Sixty of these half covers a year close one side of a powered hip joint and its actuator, next to a patient. From the hip axis, with x forward, y up and z out from the leg's plane, two side plates have their outer faces at z = ±40.35, leave to the rear past x = −334 between y = −82 and 12, and carry M4 standoffs ending at z = 58.35 at (−62, −6) and (−280, −48); the thigh bar swings below the axis from 25° back to 40° forward, and the actuator's pin through it, 70 mm from the axis, ends up to 27 mm from the leg's plane, and a cable grommet with a 24 mm square neck sits on the seam at (−24, 46), facing up. The cover may reach z = 79 before it crowds a handrail, must leave fingers 25 mm beside the moving thigh, and is wiped with disinfectant.

A large, light cover in this number suits vacuum forming: 4 mm ABS sheet over a raised tool, which leaves about 2.6 mm of wall. The process asks for 3° of draft and a 12 mm round at the shoulder.

The shell is about 376 × 148 mm and 64 deep. Its face lies on the standoffs, 58.35 + 2.6 = 60.95 mm from the leg's plane, with a blister of 3.5 mm on a raised panel. The nose is a 46 mm radius round the hip axis, so it follows the joint closely.

Openings are routed from the rim. In front, above y = −14, the wall is cut away to z = 45 for the thigh; the actuator's pin stays over 30 mm below that rim. Further down the pin swings under the lower rim, where z = 45 would leave a finger 45 − 27 = 18 mm, 7 short of the 25. The lower opening therefore goes to z = 27 + 25 = 52, just under the shoulder's inner face at 52.4. This cut runs through the shoulder's round and leaves a sharp outer edge, which is rounded by hand after routing. The rear opening goes to z = 42 and clears the plates by 1.65 mm. A notch 24.8 mm wide takes half of the grommet's neck.

CAD program (FreeCAD, mm):

```python
"""Hip shell right."""

import math
import FreeCAD as App
import Part
from FreeCAD import Vector

PLATE_6 = 6.35
CLEAR = {3: 3.4, 4: 4.5, 5: 5.5, 6: 6.6, 8: 9, 10: 11, 12: 13.5}
CHEEK_IN = 34
CHEEK_OUT = CHEEK_IN + PLATE_6
HIP_STANDOFFS = [(-62, -6), (-280, -48)]
SHELL_WALL, SHELL_SHOULDER, SHELL_ROUND, SHELL_DRAFT, SHELL_PANEL = 2.6, 55, 12, 3, (19, 29)
STANDOFF_L = 18
SHELL_H = CHEEK_OUT + STANDOFF_L + SHELL_WALL
HIP_SHELL = [(-334, -102, 42), (-48, -102, 42), (126, 46, 46), (-334, 46, 56)]
HIP_BLISTER = [(-262, -68, 24), (-92, -68, 24), (-92, 12, 24), (-262, 12, 24)]
BLISTER_H, BLISTER_SLOPE = 3.5, 14
KNEE_BOSS_H = 88
HIP_RIM = 0.3
# The lower opening, listed first, leaves a finger 25 over the actuator's pin. Its edge is rounded by hand after routing, which isn't drawn.
HIP_OPENINGS = [((-114, 70, -115, -14, 6), 52), ((10, 70, -40, 36, 6), 45), ((-345, -300, -84, 16, 6), 42)]  # window in side view, and its half width
GROMMET_NECK = 24
GROMMET_NOTCH = GROMMET_NECK / 2 + 0.4
HIP_GROMMET = (-24, 46, 90)  # x, y, direction of the wall's normal
Z = Vector(0, 0, 1)


def outline(points, inset=0.0, z=0.0):
    """A wire at height z through corners (x, y, radius), listed anticlockwise."""
    count, spans = len(points), []
    for k, (x, y, radius) in enumerate(points):
        here = Vector(x, y, z)
        before = (here - Vector(*points[k - 1][:2], z)).normalize()
        after = (Vector(*points[(k + 1) % count][:2], z) - here).normalize()
        turn = math.atan2(before.cross(after).z, before.dot(after))
        left = Z.cross(before + after).normalize()
        here = here + left * (inset / math.cos(turn / 2))
        r = radius - inset
        reach = r * math.tan(turn / 2)
        spans.append((here - before * reach, here + left * (r / math.cos(turn / 2) - r), here + after * reach))
    edges = []
    for k, (start, middle, end) in enumerate(spans):
        edges.append(Part.Arc(start, middle, end).toShape())
        edges.append(Part.LineSegment(end, spans[(k + 1) % count][0]).toShape())
    return Part.Wire(edges)


def oblong(x0, x1, y0, y1, radius):
    return Part.Face(outline([(x0, y0, radius), (x1, y0, radius), (x1, y1, radius), (x0, y1, radius)]))


def shell_form(wall=0.0):
    """The outer body of a half shell on +z, or with a wall the room inside it."""
    shoulder, top, lean = SHELL_SHOULDER - wall, SHELL_H - wall, math.tan(math.radians(SHELL_DRAFT))
    form = Part.makeLoft([outline(HIP_SHELL, wall + (z - HIP_RIM) * lean, z) for z in (HIP_RIM, shoulder)], True, True)
    form = form.makeFillet(SHELL_ROUND - wall, [e for e in form.Edges if abs(e.CenterOfMass.z - shoulder) < 1e-4])
    panel = Part.makeLoft([outline(HIP_SHELL, inset + wall / 4, z) for z, inset in zip((shoulder, top), SHELL_PANEL)], True, True)  # raised panel
    blister = Part.makeLoft([outline(HIP_BLISTER, inset + wall / 10, top + z) for z, inset in ((0, 0), (BLISTER_H, BLISTER_SLOPE))], True, True)
    return form.fuse(panel).fuse(blister).removeSplitter()


half = shell_form().cut(shell_form(SHELL_WALL))
for window, width in HIP_OPENINGS:
    half = half.cut(oblong(*window).extrude(Z * width))

x, y, normal = HIP_GROMMET
notch = Part.makeBox(24, 2 * GROMMET_NOTCH, GROMMET_NOTCH, Vector(-12, -GROMMET_NOTCH, 0))
notch.rotate(Vector(0, 0, 0), Z, normal)
notch.translate(Vector(x, y, 0))
half = half.cut(notch)

for x, y in HIP_STANDOFFS:
    half = half.cut(Part.makeCylinder(CLEAR[4] / 2, KNEE_BOSS_H, Vector(x, y, 0)))

result = half
Part.show(result)
```
